This is the tilting link of a robot's wrist, between the forearm's two cheeks and the tool's drive. Datum: wrist centre; x toward the tool, y along the tilt axis; mm.

- Cheeks: inner faces at y ±53.
- Tilt reducer on the −y side: 63 output, face at y −32, eight M6 on a 42 circle, screwed from inside with a 55 steel ring under the heads. Its fixed 86 case reaches in to y −36.
- Bearing on the +y side: 40 × 62 × 12, from y 39 to 51; its outer ring must float.
- Tool reducer: 72 spigot, 93 flange seated at x 80, eight M4 on an 82 circle.
- Two mitre gears, 1.5 module with 24 teeth, meet at the centre in grease that is changed in service.
- Zero marks: at zero a 6 mm gauge pin lies in a notch on both sides of each joint. The +y cheek's notch is centred 57 straight below the tilt axis. The tool flange, whose back is at x 101, has its notch 47 from the tool's axis, 30° below +y.
- Load: 20 kg, 211 from the centre; 127 N m peak tilt torque.
- 300 a year.

Two bores meet at right angles here, so the body is sand cast round a T-shaped core and its three seats are then bored. It is A356, heat treated to T6, since its weight hangs at the arm's far end.

It is 102 mm wide, 2 mm clear of each cheek. On the −y side a 90 mm recess leaves 2 mm round the reducer's fixed case. Behind it a 5 mm floor takes the output screws. At peak each carries 127 / (8 × 0.021) = 760 N sideways, and the steel ring keeps their heads from sinking into the aluminium.

The bearing's bore is 62.02 mm and 13 mm deep, so the outer ring can slide by 1 mm. Inside it a 56 mm bore makes room for the gears. A 44 mm way lets the second gear in together with the tool reducer. Two plugs, above and below, fill and drain the grease.

CAD program (CadQuery, mm):

```python
"""Wrist body."""

import math
import cadquery as cq


def on_x(x, y=0, z=0, way=1):
    return cq.Plane(origin=(x, y, z), xDir=(0, 1, 0), normal=(way, 0, 0))


def on_y(y, x=0, z=0, way=1):
    return cq.Plane(origin=(x, y, z), xDir=(1, 0, 0), normal=(0, way, 0))


def on_z(z, x=0, y=0, way=1):
    return cq.Plane(origin=(x, y, z), xDir=(1, 0, 0), normal=(0, 0, way))


def pilot(d):
    """The H7 seat that centres a motor or a gear on its h6 spigot."""
    return d + H7


PITCH = {3: 0.5, 4: 0.7, 5: 0.8, 6: 1, 8: 1.25, 10: 1.5, 12: 1.75, 16: 2, 20: 2.5}
CLEARANCE = {3: 3.4, 4: 4.5, 5: 5.5, 6: 6.6, 8: 9, 10: 11, 12: 13.5, 16: 17.5}  # ISO 273 medium
DRAFT = 1
LEAD_IN = 0.5
H7 = 0.02
PLUG_D = 10
DRILL_POINT = 140
NOTCH_W = 6  # each joint has a notch on both sides, cut with its seats; at zero a 6 mm gauge pin lies in both
J5_OUT_D = 63
J6_SPIGOT_D = 72
J6_FLANGE_D = 93
WRIST_BEARING = (40, 62, 12)
ZERO_PAD_W = 18
WRIST_Y, WRIST_R, NECK_D, NOSE_D, NOSE_X, J5_OUT_Y, J6_SEAT_X = 51, (54, 46), 86, 102, (63, 100), -32, 80
J5_OUT_STEPS = ((90, 16), (pilot(J5_OUT_D), WRIST_Y + J5_OUT_Y))
WRIST_FLOOR = -27
WRIST_BEARING_STEPS = ((pilot(WRIST_BEARING[1]), WRIST_BEARING[2] + 1), (56, WRIST_Y - WRIST_FLOOR))  # the outer ring floats
J6_CASE_STEPS = ((J6_FLANGE_D + 1, NOSE_X[1] - J6_SEAT_X), (pilot(J6_SPIGOT_D), 42), (44, 84))  # the last step passes the mitre gear
FLANGE_D = 100
J5_MARK_R = 58


def spin(corners):
    """Revolves corners (radius, height) about the z axis."""
    return cq.Workplane("XZ").polyline(corners).close().revolve(360, (0, 0, 0), (0, 1, 0)).val()


def bore(face, steps):
    """The cutter of a stepped bore, (diameter, depth) from its face inward, with a lead-in at each step."""
    corners, above = [(0, 0.5), (steps[0][0] / 2 + LEAD_IN, 0.5)], 0
    for d, depth in steps:
        r = d / 2
        corners += [(r + LEAD_IN, -above), (r, -above - LEAD_IN), (r, -depth)]
        above = depth
    return cq.Workplane(obj=spin(corners + [(0, -above)]).moved(face.location))


def notch(face, length):
    """A round-bottomed zero notch in a rim, from a face inward; the face's x axis points out of the rim."""
    r = NOTCH_W / 2
    return (
        cq.Workplane(face)
        .moveTo(0, r)
        .threePointArc((-r, 0), (0, -r))
        .lineTo(8, -r)
        .lineTo(8, r)
        .close()
        .extrude(-length)
    )


barrel = (
    cq.Workplane("XY")
    .polyline([(0, -WRIST_Y), (WRIST_R[0], -WRIST_Y), (WRIST_R[0], -30), (WRIST_R[1], 30), (WRIST_R[1], WRIST_Y), (0, WRIST_Y)])
    .close()
    .revolve(360, (0, 0, 0), (0, 1, 0))
)

nose = (
    cq.Workplane("XY")
    .moveTo(0, 0)
    .lineTo(0, NECK_D / 2)
    .lineTo(NOSE_X[0] - 2, NECK_D / 2)
    .tangentArcPoint((NOSE_X[0], NECK_D / 2 + 2), relative=False)
    .lineTo(NOSE_X[0], NOSE_D / 2 - 4)
    .tangentArcPoint((NOSE_X[0] + 4, NOSE_D / 2), relative=False)
    .lineTo(NOSE_X[1], NOSE_D / 2)
    .lineTo(NOSE_X[1], 0)
    .close()
    .revolve(360, (0, 0, 0), (1, 0, 0))
)

zero_pad = (
    cq.Workplane(on_z(8 - WRIST_R[1], y=WRIST_Y - (0.5 + 16) / 2, way=-1))
    .placeSketch(cq.Sketch().rect(ZERO_PAD_W, 16 - 0.5).vertices().fillet(3))
    .extrude(J5_MARK_R + 8 - WRIST_R[1], taper=DRAFT)
)

body = (
    barrel.union(nose)
    .union(zero_pad)
    .cut(bore(on_y(-WRIST_Y, way=-1), J5_OUT_STEPS))
    .cut(bore(on_y(WRIST_Y), WRIST_BEARING_STEPS))
    .cut(bore(on_x(NOSE_X[1]), J6_CASE_STEPS))
)

# J5 output bolts, M6 clearance
j5_out_holes = (
    cq.Workplane(on_y(WRIST_FLOOR))
    .polarArray(42 / 2, 22.5, 360, 8)
    .circle(CLEARANCE[6] / 2)
    .extrude(J5_OUT_Y - WRIST_FLOOR - 0.5)
)

# J6 case bolts, M4 tapped 11.5 deep
core = (4 - PITCH[4]) / 2
drill_depth = 11.5 + 3 * PITCH[4]
point = core / math.tan(math.radians(DRILL_POINT / 2))
tap = spin([(0, 1), (2, 1), (2, -11.5), (core, -11.5), (core, -drill_depth), (0, -drill_depth - point)])
j6_case_taps = (
    cq.Workplane(on_x(J6_SEAT_X))
    .polarArray(82 / 2, 22.5, 360, 8)
    .eachpoint(lambda loc: tap.moved(loc), True)
)

# plugs, above and below
wrist_plugs = cq.Workplane("XY").circle(PLUG_D / 2).extrude(sum(WRIST_R) / 2 + 1, both=True)

body = body.cut(j5_out_holes).cut(j6_case_taps).cut(wrist_plugs)

# zero notches
j5_face = cq.Plane(origin=(0, WRIST_Y, 1 - J5_MARK_R), xDir=(0, 0, -1), normal=(0, 1, 0))
c, s = math.cos(math.radians(-30)), math.sin(math.radians(-30))
j6_r = FLANGE_D / 2 - 2 - 1
j6_face = cq.Plane(origin=(NOSE_X[1], j6_r * c, j6_r * s), xDir=(0, c, s), normal=(1, 0, 0))

result = body.cut(notch(j5_face, 10)).cut(notch(j6_face, 5))
```
